Datum: the robot's centre at floor level, nose toward -y, bearings from the nose.

- Job: the moving front wall of a floor robot. It takes knocks and signals them.
- Motion: 3 mm back, or 0.84 degrees of turn. A one-sided knock takes that end back 3.9 mm.
- Body behind it: nose wall at radius 154, with two notches through it at x = ±70, 4.4 wide and open from z = 27.5 up to 48, that give access to the switches; side shoulders at y = 17.
- It rides on six fixed lugs, tops at z = 23.9, at bearings ±(15.5 to 24.5), ±(46 to 59.5) and ±(89.5 to 95). Their outer radii are 158.9, 159.4 and 159.8.
- Two slotted optical switches at x = ±70, beams at y = -124, slots 3 wide and open above z = 27, must trip at 1.5 mm of travel.
- A return spring presses inside the nose at x = ±39, z = 31 to 41, with about 2 N.
- A strip joins below at z = 21, with eight holes at radius 160, bearings ±9.4, 35.5, 65 and 86.5.
- An infrared window fills z = 50 to 66 within ±62 degrees; a rim sits on top at z = 66.
- Outer radius: 169 at most.
- Knock: 0.09 J. 30,000 a year.

One ABS moulding carries the wall and everything that must move with it. The wall runs from z = 21 to 66 at radius 165. Both faces lean 0.55 degrees for release, so it thins from 2.8 mm at the foot to 1.9 mm at the top.

Six shelves, 2 mm thick, lie 0.1 mm above the fixed lugs and overlap them by at least 1.6 mm. They carry the bumper while it slides and turns. Two 1.6 mm vanes end at y = -125.5, which is 1.5 mm short of the beams, so they trip at half travel.

The ends stop at least 4.2 mm from the body's shoulders, clear of the 3.9 mm swing. A notch takes the window, and on either side of it a tongue 1.5 mm high along the top gives the rim a lap to glue to. Eight 4.8 mm bosses, tied to the wall by short webs, take thread-forming screws from below.

The mould parts at the lower edge. Steel rises under the shelves and vanes, so they need no slides.

CAD program (build123d, mm):

```python
"""Bumper."""

from functools import cache
from math import acos, atan2, cos, degrees, hypot, radians, sin, sqrt, tan
from build123d import *

def polar(r, angle, centre=(0, 0)):
    return centre[0] + r * cos(radians(angle)), centre[1] + r * sin(radians(angle))


def bearing(r, angle):
    return polar(r, angle - 90)


def pairs(*places):
    return [(side * x, y) for x, y in places for side in SIDES]


SIDES = (1, -1)
WALL = 2.4
THIN = 1.6
DRAFT = 1
FINE = 0.6
S_PILOT = 1.75
S_BOSS = 4.8
BODY_R, HEIGHT = 165, 80
LEDGE = 21.5
NOSE_R = 154
STEP_Y = 17
SEAM = 48
BUMPER_TRAVEL, BUMPER_Z, BUMPER_TOP, BUMPER_WALL = 3, 21, 66, 2.8
BUMPER_GAP = 4.2  # a knock on one side takes that end back by 3.9
BUMPER_END = STEP_Y - BUMPER_GAP + (SEAM - BUMPER_Z) * tan(radians(FINE))
BUMPER_LEAN = 0.55
BUMPER_SCREWS = pairs(*[bearing(160, a) for a in (9.4, 35.5, 65, 86.5)])
WINDOW_Z, WINDOW_HALF = 50, 62
LAP = 1.5
KEEPERS = ((15.5, 24.5, 2.9), (46, 59.5, 2.4), (89.5, 95, 2))  # between two bearings, and how far the bumper comes in there
SHELF_Z, SHELF_T = LEDGE + WALL + 0.1, 2
OPTO_Y = -124
VANE_X, VANE_Y, VANE_Z, VANE_H = 70, OPTO_Y - BUMPER_TRAVEL / 2, 29, 6  # they cut the beams at half travel, and touch nothing


def rect(x0, x1, y0, y1, r=0):
    with BuildSketch(mode=Mode.PRIVATE) as sketch:
        with Locations(((x0 + x1) / 2, (y0 + y1) / 2)):
            RectangleRounded(abs(x1 - x0), abs(y1 - y0), r) if r else Rectangle(abs(x1 - x0), abs(y1 - y0))
    return sketch.sketch


def discs(d, places=((0, 0),)):
    with BuildSketch(mode=Mode.PRIVATE) as sketch:
        with Locations(*places):
            Circle(d / 2)
    return sketch.sketch


def figure(points):
    """A polygon; a third number rounds that corner."""
    with BuildSketch(mode=Mode.PRIVATE) as sketch:
        Polygon(*[p[:2] for p in points], align=None)
        for x, y, r in (p for p in points if len(p) == 3):
            fillet(sketch.vertices().sort_by_distance((x, y, 0))[0], r)
    return sketch.sketch


def link(a, b, da, db=None):
    """Two circles and the tangents between them."""
    db = db or da
    way = degrees(atan2(b[1] - a[1], b[0] - a[0]))
    spread = degrees(acos((da - db) / 2 / hypot(b[0] - a[0], b[1] - a[1])))
    with BuildSketch(mode=Mode.PRIVATE) as sketch:
        with BuildLine():
            first = ThreePointArc(*[polar(da / 2, way + t, a) for t in (spread, 180, -spread)])
            second = ThreePointArc(*[polar(db / 2, way + t, b) for t in (-spread, 0, spread)])
            Line(first @ 1, second @ 0)
            Line(second @ 1, first @ 0)
        make_face()
    return sketch.sketch


def sector(r0, r1, a0, a1):
    """A ring between two bearings."""
    with BuildSketch(mode=Mode.PRIVATE) as sketch:
        with BuildLine():
            inner, outer = (ThreePointArc(*[bearing(r, a) for a in (a0, (a0 + a1) / 2, a1)]) for r in (r0, r1))
            Line(inner @ 0, outer @ 0)
            Line(inner @ 1, outer @ 1)
        make_face()
    return sketch.sketch


def both(outline):
    """The outline and its mirror image on the other side of the robot."""
    with BuildSketch(mode=Mode.PRIVATE) as sketch:
        add(outline)
        mirror(about=Plane.YZ)
    return sketch.sketch


def prism(sketch, z0, z1, lean=DRAFT, on=Plane.XY):
    """The sketch extruded from z0 to z1; its sides lean in by the draft on the way."""
    base = on.offset(z0)
    solids = extrude(base * sketch, z1 - z0, dir=on.z_dir, mode=Mode.PRIVATE).solids()
    if lean:
        sides = lambda solid: [f for f in solid.faces() if abs(f.normal_at().dot(on.z_dir)) < 0.5]
        solids = [s.draft(sides(s), base, lean if z1 > z0 else -lean) for s in solids]
    return Part(solids)


def spun(profile, at=(0, 0)):
    """A profile of (radius, height) revolved about an upright axis."""
    return Pos(*at) * revolve(Plane.XZ.rotated((0, 0, 90)) * figure(profile), Axis.Z, mode=Mode.PRIVATE)


def pad(sketch, z0, z1, lean=DRAFT, on=Plane.XY):
    add(prism(sketch, z0, z1, lean, on))


def pocket(sketch, z0, z1, lean=DRAFT, on=Plane.XY):
    add(prism(sketch, z0, z1, lean, on), mode=Mode.SUBTRACT)


def pilot(d, places, mouth, bottom):
    """A drafted hole for a thread-forming screw; d holds a little way in."""
    pocket(discs(d + 0.08, places), mouth, bottom, FINE)


def cut(*solids):
    add([s for solid in solids for s in solid.solids()], mode=Mode.SUBTRACT)


def bumper_wall(z0, z1):
    """The bumper's wall all round between two heights, with the tongue that the rim laps."""
    lean = lambda z: (z - BUMPER_Z) * tan(radians(BUMPER_LEAN))
    inner, outer = BODY_R - BUMPER_WALL, BODY_R
    tongue = inner + lean(z1) + 0.92
    return spun([(inner + lean(z0), z0), (outer - lean(z0), z0), (outer - lean(z1), z1), (tongue, z1), (tongue, z1 + LAP), (inner + lean(z1), z1 + LAP), (inner + lean(z1), z1)])


def behind_bumper(z0=BUMPER_Z, lean=FINE):
    return prism(rect(-BODY_R - 5, BODY_R + 5, BUMPER_END, BODY_R + 5), z0, HEIGHT + 1, -lean)


def vane_plan():
    return both(rect(VANE_X - THIN / 2, VANE_X + THIN / 2, -sqrt((BODY_R - BUMPER_WALL + 1) ** 2 - VANE_X**2), VANE_Y))


def shelf_plan():
    """Ledges inside the bumper that lie on the keepers of the chassis."""
    return both(Sketch() + [sector(NOSE_R + 0.4 + comes_in, BODY_R - BUMPER_WALL + 1, a0, a1) for a0, a1, comes_in in KEEPERS])


def window_notch(gap=0):
    return prism(sector(NOSE_R, BODY_R + 5, gap - WINDOW_HALF, WINDOW_HALF - gap), WINDOW_Z, BUMPER_TOP + 3, -DRAFT)


@cache
def make_bumper():
    with BuildPart() as bumper:
        pad(discs(S_BOSS, BUMPER_SCREWS), BUMPER_Z, BUMPER_Z + 7)
        for x, y in BUMPER_SCREWS:
            pad(link((x, y), (x * 1.016, y * 1.016), 2.4), BUMPER_Z, BUMPER_Z + 6.5)
        add(bumper_wall(BUMPER_Z, BUMPER_TOP))
        pad(shelf_plan(), SHELF_Z, SHELF_Z + SHELF_T, 0)
        pad(both(rect(NOSE_R + 2.6, BODY_R - 2, BUMPER_END - WALL, BUMPER_END + 1)), SHELF_Z + 1, BUMPER_TOP, FINE)
        cut(behind_bumper(), window_notch())
        pad(vane_plan(), VANE_Z, VANE_Z + VANE_H)
        pilot(S_PILOT, BUMPER_SCREWS, BUMPER_Z, BUMPER_Z + 7)
    return bumper.part


result = make_bumper()
```
